- Job: stand a floor-mounted reactor on its cabinet floor and earth half of its frame. One in front, one behind, interchangeable.
- Datum: x from the unit's middle, y outward from the frame plates it is bolted against, z up from the floor.
- Frame bolts: M8 in 10 mm sleeves, at x = -100, 0, 100 and z = 26. The frame plates reach down to z = 9.
- Floor bolts: M8 at x = ±112, y = 24.8. Holes in cabinet floors are not exact.
- An M8 self-clinching earth stud takes a 95 mm² ring lug.
- Live terminals, 32 mm wide, pass over at x = -100, 0, 100, from z = 39 up and y = 36 outward.
- Coils begin at z = 51. On the front foot, insulating wedges stand on the top edge.
- Static load 270 N each. 1,200 a year, dry air.

The foot joins an upright face to the floor, so it is an angle: 3.04 mm mild steel, laser-cut, bent once and zinc plated. The weight comes down the upright close to the heel, so 270 N hardly bends it.

The upright is 38 mm high, clear of the coils at 51, and has 10.5 mm holes for the sleeved bolts. The flange is 40 mm wide.

Floor slots are 11 x 22 with their length across the foot. An M8 bolt can be 7 mm out in y and 1.5 mm in x. Each slot starts 7.8 mm beyond the bend, so bending doesn't distort it.

The inside radius is 3 mm, about one thickness. The rounded heel ends at z = 6, below the frame plates, which therefore meet a flat face.

The stud sits at x = -69, z = 20. Sideways, that is 31 mm from the nearest frame bolt and 15 mm from the live terminal's edge.

The part in CadQuery (millimetres):

```python
"""Foot. An angle with its heel on the x axis and its flange toward -y."""

import cadquery as cq

PITCH = 100                 # leg to leg
STACK = 80
YOKE_H = 44
CORE_Z = 4                  # the core hangs clear of the floor
BLOCKS = 4                  # in each leg
BLOCK_H = 40.5
GAP = 2                     # with the shims, three gaps and five turns give 0.021 mH
SHIMS, SHIM_T = 3, 0.25     # dry leaves under the top yoke: one more or less trims a phase by 3%
LEG_H = BLOCKS * BLOCK_H + (BLOCKS - 1) * GAP
WINDOW_H = LEG_H + SHIMS * SHIM_T
WINDOW_Z = CORE_Z + YOKE_H
MID_Z = WINDOW_Z + WINDOW_H / 2
BOLT_RISE = WINDOW_H + YOKE_H
LOW_Z = MID_Z - BOLT_RISE / 2
LEGS = (-PITCH, 0, PITCH)
SHEET = 3.04                # 11 gauge
TIE_T = 2.66
TIE_W = 46
CORNER_R = 1
FOOT_L = 2 * PITCH + TIE_W
FOOT_H = 38
FOOT_W = 40
FOOT_R = 3
SLOT_W, SLOT_L = 11, 22     # for M8 or M10 floor bolts
FIX_X, FIX_Y = 224, 135     # fixing centres
TIE_Y = STACK / 2 + TIE_T   # outer face of a tie plate
BOLT_HOLE = 10.5
EARTH_X, EARTH_Z = -69, 20
STUD_D = 8

foot = (
    cq.Workplane("YZ")
    .workplane(offset=-FOOT_L / 2)
    .polyline([(0, 0), (0, FOOT_H), (-SHEET, FOOT_H), (-SHEET, SHEET), (-FOOT_W, SHEET), (-FOOT_W, 0)])
    .close()
    .extrude(FOOT_L)
    .edges(cq.selectors.NearestToPointSelector((0, -SHEET, SHEET)))
    .fillet(FOOT_R)
    .edges(cq.selectors.NearestToPointSelector((0, 0, 0)))
    .fillet(FOOT_R + SHEET)
    .edges("(|Z and <Y) or (|Y and >Z)")
    .fillet(CORNER_R)
)

slots = (
    cq.Workplane("XY", origin=(0, TIE_Y - FIX_Y / 2, 0))
    .rarray(FIX_X, 1, 2, 1)
    .slot2D(SLOT_L, SLOT_W, 90)
    .extrude(SHEET)
)

holes = (
    cq.Workplane("XZ")
    .pushPoints([(x, LOW_Z) for x in LEGS])
    .circle(BOLT_HOLE / 2)
    .moveTo(EARTH_X, EARTH_Z)
    .circle(STUD_D / 2)
    .extrude(SHEET)
)

result = foot.cut(slots).cut(holes)
```
